This sleeve strips used tips off a pipetting robot's nozzle. It slides 5 mm down the nozzle, and a spring returns it against the fixed cylinder block. Depths are from that block's underside, on the nozzle's axis:
- Nozzle: stainless, 7.71 mm in diameter down to 64 mm, then tapering inward.
- Tip: rim at 68 mm, 8.6 mm across. Start 1 mm above it.
- Head floor: 21.65 to 28 mm, with a 16.9 mm hole.
- Return spring: 17.1 mm inside, 19.5 mm outside, standing on the floor, 15.65 mm high at rest.
- Two 4 mm push rods from above, 11.5 mm either side of the axis, with M3 ends 6 mm long.

Design for 60 N from the rods together; a tip needs 30 N. For autoclaving, the nozzle is unscrewed and drawn down through the sleeve with its O-ring, 8 mm across. The sleeve stays in and is wiped with 70% ethanol. The head's nearest wall is 26 mm from the axis. We need 200 a year.

Only a narrow ring of tip rim shows beside the nozzle, so the sleeve has to run close to it. A 7.9 mm bore leaves 0.1 mm a side on the nozzle and covers 0.35 mm of the rim. The lower edge has no chamfer, as 0.5 mm there would remove that overlap; the O-ring must be eased past it on refitting. The top edge has the chamfer, to lead the ring in when the nozzle is drawn out.

If one rod pushes first, 60 N x 11.5 mm = 690 N mm tilts the sleeve. The nozzle guides it over at least 59 mm, so the side force is only 12 N.

It is turned from 6061-T6 bar and hard anodised, because it slides on steel. The lower tube is 9.6 mm outside: 60 N over 23 mm² is 2.6 MPa before bending. Above it, a 16 mm boss passes the floor's hole and centres the spring. The 31 mm flange is 6 mm thick, takes the rods' full threads and leaves 2.5 mm of metal outside them.

CAD program (FreeCAD, mm):

```python
"""Ejector. z points up, and the cylinder block's underside lies at z = 28, so a depth in the brief is 28 - z."""

import FreeCAD as App
import Part
from FreeCAD import Vector

TIP_SEAT = 9
CONE_Z = -49
SLEEVE_Z, SLEEVE_D, SLEEVE_BORE, BOSS_Z, BOSS_D = CONE_Z + TIP_SEAT + 1, 9.6, 7.9, -10, 16  # starts 1 above the tip's rim
FLANGE_Z = 22
FLANGE_TOP = 28
FLANGE_D = 31
ROD_Y = 11.5
ROD_THREAD = 3


def turned(*outline):
    """A round piece from its (diameter, height) corners."""
    points = [Vector(d / 2, 0, z) for d, z in outline]
    profile = Part.Face(Part.makePolygon(points + points[:1]))
    return profile.revolve(Vector(0, 0, 0), Vector(0, 0, 1), 360)


ejector = turned((SLEEVE_BORE, SLEEVE_Z), (SLEEVE_D, SLEEVE_Z), (SLEEVE_D, BOSS_Z), (BOSS_D, BOSS_Z), (BOSS_D, FLANGE_Z),
                 (FLANGE_D, FLANGE_Z), (FLANGE_D, FLANGE_TOP), (SLEEVE_BORE + 1, FLANGE_TOP), (SLEEVE_BORE, FLANGE_TOP - 0.5))
for y in (-ROD_Y, ROD_Y):
    ejector = ejector.cut(Part.makeCylinder(ROD_THREAD / 2, FLANGE_TOP - FLANGE_Z + 2, Vector(0, y, FLANGE_Z - 1)))

result = ejector
Part.show(result)
```
